The front end of an 18 kg stepper motor carries it on the machine and holds its fixed bearing central to a 0.125 mm air gap, at -20 to 50 °C, under 30 N m and 1.3 kN of bearing load; 3,000 are needed a year. At the mounting face the machine has a chamfered 100 H7 bore and four M10 bolts at 45° on a 155 mm circle; an 85 x 3 mm plate, flush 5 mm ahead, with four M4 screws on a 72 mm circle, presses through 3 mm of rings, one of them a shim picked in steps of 0.05 mm, on the bearing (52 x 15), 1 mm behind the face. A steel tube (132 outside, 128 H6 inside for 4.7 mm) starts at 11 mm, with a 2.5 mm pin at 13.3 mm reaching in to 59.9 mm radius at the bottom; six M4 screws (heads 8 x 3.1) pass on a 120 mm circle from 30°, a 32 mm shaft turns inside, and windings start at 25 mm.

Temperature picks the metal. An aluminium spigot would shrink 0.056 mm more than the steel tube between 20 and -20 °C and lose its grip; grey iron follows steel closely. I sand cast it with the flange down and turn it from both sides.

The flange is 132 mm square and 11 mm thick. Its pilot is 100 h7 and 5 mm high. The spigot is 128.04 mm, a light press with no play in the H6 bore, and a notch in it takes the pin. Its nose is 127.6 mm, so the shield can still be turned until the notch finds the pin.

The bearing sits in an H6 bore against a lip of 45 mm bore, which clears the shaft by 6.5 mm. The plate's recess is 3.05 mm deep, so the rings stand 0.05 mm proud and get clamped. A bearing may be 0.12 mm narrower than its 15 mm, so the shim is picked to keep that 0.05 mm. Counterbores of 3.3 mm sink the screw heads below the face. A cast trough with 3° draft lightens the back between hub and spigot.

The model, in CadQuery:

```python
"""Front shield. Z runs along the shaft, rearward from the mounting face, and X is up."""

import cadquery as cq
from math import radians, tan

FRAME = 132  # flange square and body diameter
AXIS = FRAME / 2  # the tube's outer radius
FLANGE_T, FLANGE_CORNER = 11, 5
MOUNT_CIRCLE, MOUNT_HOLE = 155, 10.5  # 130 frame mounting face: four M10 bolts, 109.6 square
PILOT_D, PILOT_H, PILOT_CHAMFER = 100, 5, 1  # 130 frame pilot, 100 h7
LEAD_IN = 0.5
EDGE = 0.3
BLEND = 0.4  # at the root of the pilot
REGISTER_D = 128
REGISTER_FIT = 0.04
SPIGOT_H, SPIGOT_BORE = 4.5, 110
NOSE_D, NOSE_L = 127.6, 2  # a shield turns on its nose until its notch takes the dowel; only then the fit grips
DOWEL_L = 6
NOTCH_W, NOTCH_AT, NOTCH_DEPTH = 2.7, AXIS - DOWEL_L, 3.8
HUB_D, CAST_DRAFT, CAST_FILLET = 66, 3, 3
TIE_CIRCLE, TIES, TIE_START = 120, 6, 30
TIE_SEAT = 3.3
TIE_COUNTERBORE = 8.5
M4 = 4
M4_CORE = 3.3
M4_CLEAR = 4.5
RETAINER_D = 85
RETAINER_T = 3
RETAINER_CIRCLE = 72
RETAINER_SCREWS = 4
RETAINER_TAP_DEPTH = 8.3
RETAINER_DRILL_DEPTH = 9.6
RECESS_D = RETAINER_D + 0.4
NIP = 0.05  # the spacer stands this far above the recess's floor; the screws spring the plate down to it
RECESS_Z = -PILOT_H + RETAINER_T + NIP
SPACER_L = 2.8
FRONT_SHIM_T = 0.2
FRONT_D = 52
FRONT_W = 15
SPACER_Z = -PILOT_H + RETAINER_T
FRONT_Z = SPACER_Z + SPACER_L + FRONT_SHIM_T
FRONT_HUB_Z, FRONT_LIP_D = 20, 45


def half_section(points):
    """A turned outline of (radius, z) points, as a wire to revolve about Z."""
    return cq.Workplane("XZ").polyline(points).close()


def cast_recess(hub_d, floor, hub_top):
    """The as-cast trough between a shield's bearing hub and its spigot, with draft and fillets."""
    slope = tan(radians(CAST_DRAFT))
    top = hub_top + 5
    rise = top - floor
    points = [
        (hub_d / 2, floor),
        (SPIGOT_BORE / 2, floor),
        (SPIGOT_BORE / 2 + rise * slope, top),
        (hub_d / 2 - rise * slope, top),
        (hub_d / 2, floor),
    ]
    trough = cq.Sketch().polygon(points).vertices("<Y").fillet(CAST_FILLET).reset()
    return cq.Workplane("XZ").placeSketch(trough)


def dowel_notch(top):
    """The notch in a shield's spigot, with a lead-in."""
    mouth = cq.Workplane("XY", origin=(-NOTCH_AT - DOWEL_L / 2, 0, top))
    lead_in_w = NOTCH_W + 2 * LEAD_IN
    slot = mouth.slot2D(DOWEL_L + NOTCH_W, NOTCH_W).extrude(-NOTCH_DEPTH)
    lead_in = mouth.slot2D(DOWEL_L + lead_in_w, lead_in_w).extrude(-LEAD_IN, combine=False, taper=45)
    return slot.union(lead_in)


def spigot_profile(root):
    """A shield's spigot from its nose to its root."""
    top, nose = root + SPIGOT_H, NOSE_D / 2
    return [(nose - EDGE, top), (nose, top - EDGE), (nose, top - (NOSE_L - LEAD_IN)), (SPIGOT_R, top - NOSE_L), (SPIGOT_R, root)]


SPIGOT_R = (REGISTER_D + REGISTER_FIT) / 2
FRONT_TROUGH = (HUB_D, FLANGE_T, FRONT_HUB_Z)
PILOT_PROFILE = [(PILOT_D / 2 - PILOT_CHAMFER, -PILOT_H), (PILOT_D / 2, PILOT_CHAMFER - PILOT_H), (PILOT_D / 2, 0)]
FRONT_SEAT_PROFILE = [
    (RECESS_D / 2 + EDGE, -PILOT_H), (RECESS_D / 2, EDGE - PILOT_H), (RECESS_D / 2, RECESS_Z), (FRONT_D / 2 + LEAD_IN, RECESS_Z), (FRONT_D / 2, RECESS_Z + LEAD_IN),
    (FRONT_D / 2, FRONT_Z + FRONT_W), (FRONT_LIP_D / 2, FRONT_Z + FRONT_W), (FRONT_LIP_D / 2, FRONT_HUB_Z)]
FRONT_SPIGOT_PROFILE = spigot_profile(FLANGE_T)

spigot_top = FLANGE_T + SPIGOT_H
notch = dowel_notch(spigot_top)
TURN = (360, (0, 0, 0), (0, 1, 0))

flange = (
    cq.Workplane("XY")
    .rect(FRAME, FRAME)
    .extrude(FLANGE_T)
    .edges("|Z")
    .chamfer(FLANGE_CORNER)
    .edges("#Z")
    .chamfer(EDGE)
)
pilot = half_section([(0, -PILOT_H), *PILOT_PROFILE, (0, 0)]).revolve(*TURN)
shield = flange.union(pilot).edges("%CIRCLE").edges(">Z").fillet(BLEND)

hub_and_spigot = half_section(
    [(0, FLANGE_T), (0, FRONT_HUB_Z), (HUB_D / 2 + 2, FRONT_HUB_Z), (HUB_D / 2 + 2, spigot_top), *FRONT_SPIGOT_PROFILE]
).revolve(*TURN)
trough = cast_recess(*FRONT_TROUGH).revolve(*TURN)
seat = half_section([(0, -PILOT_H), *FRONT_SEAT_PROFILE, (0, FRONT_HUB_Z)]).revolve(*TURN)
shield = shield.union(hub_and_spigot).cut(trough).cut(seat)

mounting_face = cq.Workplane(cq.Plane(origin=(0, 0, 0), xDir=(1, 0, 0), normal=(0, 0, -1)))
shield = (
    shield.copyWorkplane(mounting_face)
    .polarArray(MOUNT_CIRCLE / 2, 45, 360, 4)
    .hole(MOUNT_HOLE, FLANGE_T)
    .copyWorkplane(mounting_face)
    .polarArray(TIE_CIRCLE / 2, TIE_START, 360, TIES)
    .cboreHole(M4_CLEAR, TIE_COUNTERBORE, TIE_SEAT, spigot_top)
)
mouths = shield.edges("%CIRCLE").filter(lambda e: round(2 * e.radius(), 1) in (MOUNT_HOLE, TIE_COUNTERBORE))
shield = mouths.edges("<Z or >Z").chamfer(EDGE)

screws = cq.Workplane("XY", origin=(0, 0, RECESS_Z)).polarArray(RETAINER_CIRCLE / 2, 0, 360, RETAINER_SCREWS)
taps = screws.circle(M4 / 2).extrude(RETAINER_TAP_DEPTH)
drills = screws.circle(M4_CORE / 2).extrude(RETAINER_DRILL_DEPTH, combine=False)
shield = shield.cut(taps).cut(drills).cut(notch)

result = shield
```
